The charging dock of a barn robot stands on two upright side plates, the cheeks. This is the left one, seen by the robot as it drives out.

Datum: the cheek's inner face, the barn floor, and the front cross rod.

- Two 12 mm cross rods pass through, 157 mm up, the second 102 mm behind the first.
- A third 12 mm rod, 250 mm up and straight above the front one, ends 0.8 mm short of the inner face, which keeps it from sliding out.
- It stands on a 4 mm floor plate with M12 weld studs, 53 mm outside the inner face, 18 mm ahead of the front rod and 180 mm behind it. Their weld collars are 18 mm across.
- A cross plate meets the inner face 125 to 133 mm up, from 23 mm ahead to 202 mm behind.
- A hood covers it: underside 318 mm up, side 10 mm outside the inner face, rear edge 167 mm behind.
- The contact carrier hangs 2 mm inside, and the robot's underside passes between the cheeks. Parked, the robot reaches to 64 mm ahead of the rod.
- Load: 1,250 N backward at the rods.
- 120 a year.

Everything inside the cheek is taken by the contact carrier and the robot's underside, so the foot has to turn outward. One piece of 8 mm S235, laser-cut and folded once, gives wall and foot together. The robot pushes in the plane of the wall, which is 262 mm long and hardly feels 1,250 N.

The foot is 75 mm wide, enough for heavy washers on the studs beyond the 15 mm inside bend. Its stud holes are 20 mm, to drop over the weld collars. The two rods that pass through get 13 mm holes; at the third the wall stays whole, to keep it in.

The front edge is 60 mm ahead of the rod, 4 mm short of the parked robot. The rear edge backs the whole cross plate, then slopes forward to end under the hood's rear edge. At 313 mm high the wall stays 5 mm below the hood.

CAD program (FreeCAD, mm):

```python
"""Left cheek. Its inner face is x = 0 and the barn floor z = 0; +y points to the robot, and the front rod is at y = -1048."""

import math

import FreeCAD as App
import Part
from FreeCAD import Vector

STUD_HOLE = 20  # clears the weld collar of an ISO 13918 M12 stud
POST_R = 15
BASE_T = 4
CHEEK_X, CHEEK_T, CHEEK_REAR, CHEEK_FRONT, CHEEK_TOP, CHEEK_FOOT = 125, 8, -1250, -988, 313, 75
DOCK_STUD_X, DOCK_STUD_YS = 178, (-1228, -1030)
SHELF_Z = 125
HOOD_REAR = -1215
ROD_HOLE = 13
ROD_YS = (-1150, -1048)
ROD_Z = 157


def folded_section():
    """The section of the folded sheet, at the front end."""
    def point(x, z):
        return Vector(x, CHEEK_FRONT, z)

    outer_r = POST_R + CHEEK_T
    cx, cz = outer_r, BASE_T + outer_r  # centre of the bend
    k = math.sqrt(0.5)
    top_outer, top_inner = point(0, CHEEK_TOP), point(CHEEK_T, CHEEK_TOP)
    foot_outer, foot_inner = point(CHEEK_FOOT, BASE_T), point(CHEEK_FOOT, BASE_T + CHEEK_T)
    outer = [point(0, cz), point(cx - k * outer_r, cz - k * outer_r), point(cx, BASE_T)]
    inner = [point(cx, BASE_T + CHEEK_T), point(cx - k * POST_R, cz - k * POST_R), point(CHEEK_T, cz)]
    edges = [
        Part.LineSegment(top_outer, outer[0]).toShape(),
        Part.Arc(*outer).toShape(),
        Part.LineSegment(outer[2], foot_outer).toShape(),
        Part.LineSegment(foot_outer, foot_inner).toShape(),
        Part.LineSegment(foot_inner, inner[0]).toShape(),
        Part.Arc(*inner).toShape(),
        Part.LineSegment(inner[2], top_inner).toShape(),
        Part.LineSegment(top_inner, top_outer).toShape(),
    ]
    return Part.Face(Part.Wire(edges))


def make_right_cheek():
    """Its inner face is x = 0."""
    cheek = folded_section().extrude(Vector(0, CHEEK_REAR - CHEEK_FRONT, 0))

    corner = Part.makePolygon([
        Vector(-1, CHEEK_REAR, SHELF_Z + CHEEK_T + 6),
        Vector(-1, HOOD_REAR, CHEEK_TOP),
        Vector(-1, CHEEK_REAR, CHEEK_TOP),
        Vector(-1, CHEEK_REAR, SHELF_Z + CHEEK_T + 6),
    ])
    cuts = [Part.Face(corner).extrude(Vector(CHEEK_FOOT + 2, 0, 0))]
    for y in ROD_YS:
        cuts.append(Part.makeCylinder(ROD_HOLE / 2, CHEEK_T + 2, Vector(-1, y, ROD_Z), Vector(1, 0, 0)))
    for y in DOCK_STUD_YS:
        cuts.append(Part.makeCylinder(STUD_HOLE / 2, CHEEK_T + 2, Vector(DOCK_STUD_X - CHEEK_X, y, BASE_T - 1)))
    for tool in cuts:
        cheek = cheek.cut(tool)
    return cheek


result = make_right_cheek().mirror(Vector(0, 0, 0), Vector(1, 0, 0))
Part.show(result)
```
